- The innermost layer of a transformer coil: the primary is wound on it, and it insulates that winding from the earthed core.
- Core: a tongue of 50 × 100 mm with square corners, built up sheet by sheet inside the finished part. The windows beside it are 25 mm wide and 75 mm long.
- The layers outside this one take 22.1 mm of the 25 mm window.
- The primary is 1.32 mm enamelled wire at 480 V, 58.5 mm long and centred along this part. It needs 8 mm of creepage to the core at each end.
- Temperature: the windings are estimated to run 103 K above a 40 °C hall, so about 143 °C; to be tested.
- It must keep its shape under the pull of the wire.
- Make 500 a year.

At 143 °C I use class H insulating material, which is rated for 180 °C. The 8 mm margins part the wire from the core, so flanges are not needed. This is a plain tube, wound on a former, and it takes no mould.

- **Bore:** 50.6 × 100.6 mm, which leaves 0.3 mm on each side for lacing in the laminations. The inner corners have a 0.5 mm radius and still clear the tongue's square edges.
- **Wall:** 1.5 mm. With the fit and the other layers it uses 0.3 + 1.5 + 22.1 = 23.9 mm of the window, so 1.1 mm remains.
- **Length:** 74.5 mm, 0.5 mm less than the window. It runs 8 mm past the winding at each end, and this bare margin is the creepage path to the core.
- **Outer corners:** 2 mm radius, so the wire is not bent over a sharp edge that could damage its enamel.

The varnish dip of the complete coil bonds the tube to the winding and the core.

The model, in FreeCAD:

```python
"""Coil tube."""

import FreeCAD as App
import Part
from FreeCAD import Vector

EI = 150
STACK = 100
LIMB = EI / 6
BOBBIN_L = 74.5
BUILD = [0]  # from the bore outward: tube, primary, barrier, secondary, wrap
for thickness in (1.5, 10.5, 0.8, 10, 0.8):
    BUILD.append(BUILD[-1] + thickness)
n = 0
margin = 0


def rounded_block(out):
    width = 2 * (LIMB + out) + 0.6
    depth = STACK + 2 * out + 0.6
    height = BOBBIN_L - 2 * margin
    block = Part.makeBox(width, depth, height, Vector(-width / 2, -depth / 2, margin))
    upright = [e for e in block.Edges if e.BoundBox.ZLength > height / 2]
    return block.makeFillet(out + 0.5, upright)


ring = rounded_block(BUILD[n + 1]).cut(rounded_block(BUILD[n]))

result = ring
Part.show(result)
```
